- Closes each end of a robot's UV-C lamp column; one shape for both ends, 300 a year.
- Datum: the column's axis. "Odd" angles are 30, 90, 150 degrees and so on.
- Hexagonal core, 124 mm across flats, with M6 threads at radius 64.5 mm, odd angles.
- Six hexagonal steel posts, 13 mm across flats, carry the lower plate; their M6 studs pass through it into the core.
- Six reflector ribs, 41 mm wide, with flat outer faces 100 mm from the axis and rounded edges that reach radius 101.7 mm: M4 threads at 87 mm, odd angles.
- Three ballast carriers inside the core: M4 threads at 30 mm, at 30, 150 and 270 degrees. Lamp leads pass at 48 mm, same angles, in grommets for a 12 mm hole.
- Other cables pass on the axis, in a grommet for a 20 mm hole.
- Six snap-in lamp holders, 27 mm across, at radius 81 mm, at 0, 60, 120 degrees and so on. Cut-out 14 mm radially by 20 mm.
- Holders and grommets suit 3 mm sheet.
- Cooling air rises through the core. The column must be earthed.
- A trim ring with a hole of radius 117 mm slides over the plate.

Holders and grommets settle the thickness at 3 mm, and nearly everything else here is a hole. Laser-cut aluminium sheet puts the holders' cut-outs and the core's holes in place in one cut, so the holders at the two ends face each other.

The radius of 104 mm covers the ribs' edges by 2.3 mm and the holders by more, and leaves 13 mm inside the trim ring. Outside each holder's cut-out 16 mm of metal remains.

The core's screws get 6.6 mm holes, and ribs and carriers 4.5 mm. That play lets the folded parts find their own place while the core sets the column straight.

Three 26 mm holes at radius 38 mm pass the cooling air. They lie between the ballast carriers, over open space. A 4 mm hole takes a stud for the earth wire. White paint that reflects UV-C covers the plate, but the seats stay bare so that core, posts and stud make contact.

The part in FreeCAD (millimetres):

```python
"""Lamp plate."""

import math
import FreeCAD as App
import Part
from FreeCAD import Vector

CLEAR = {3: 3.4, 4: 4.5, 6: 6.6}
STUD_HOLE = 4  # M4 clinch stud
LAMPS = 6
PLATE_R = 104
PLATE_T = 3
PORT_R = 64.5
RIB_SCREW_R = 87
SPINE_SCREW_R = 30
LEAD_HOLE_R, LEAD_HOLE_D, CENTRE_HOLE_D = 48, 12, 20
FLUE_R, FLUE_D = 38, 26  # air passes up the core, over the ballasts
TUBE_R = 81
HOLDER_CUT = (14, 20)


def polar(r, angle):
    return r * math.cos(math.radians(angle)), r * math.sin(math.radians(angle))


def ring_of(r, count, first=0):
    return [polar(r, first + k * 360 / count) for k in range(count)]


COLUMN_EARTH = polar(50, -60)
RIB_TURN = 180 / LAMPS  # ribs and the core's corners stand between the tubes


def holes(points, d):
    return [Part.makeCylinder(d / 2, PLATE_T, Vector(x, y, 0)) for x, y in points]


plate = Part.makeCylinder(PLATE_R, PLATE_T)
cuts = holes([(0, 0)], CENTRE_HOLE_D)

length, width = HOLDER_CUT
holder = Part.makeBox(length, width, PLATE_T, Vector(TUBE_R - length / 2, -width / 2, 0))
holder = holder.makeFillet(1.5, [e for e in holder.Edges if abs(e.Length - PLATE_T) < 1e-6])
for k in range(LAMPS):
    cuts.append(holder.rotated(Vector(0, 0, 0), Vector(0, 0, 1), k * 360 / LAMPS))

for r, count, d in ((PORT_R, LAMPS, CLEAR[6]), (RIB_SCREW_R, LAMPS, CLEAR[4]), (SPINE_SCREW_R, LAMPS // 2, CLEAR[4]), (LEAD_HOLE_R, LAMPS // 2, LEAD_HOLE_D)):
    cuts += holes(ring_of(r, count, RIB_TURN), d)
cuts += holes(ring_of(FLUE_R, LAMPS // 2, -RIB_TURN), FLUE_D) + holes([COLUMN_EARTH], STUD_HOLE)

result = plate.cut(cuts)
Part.show(result)
```
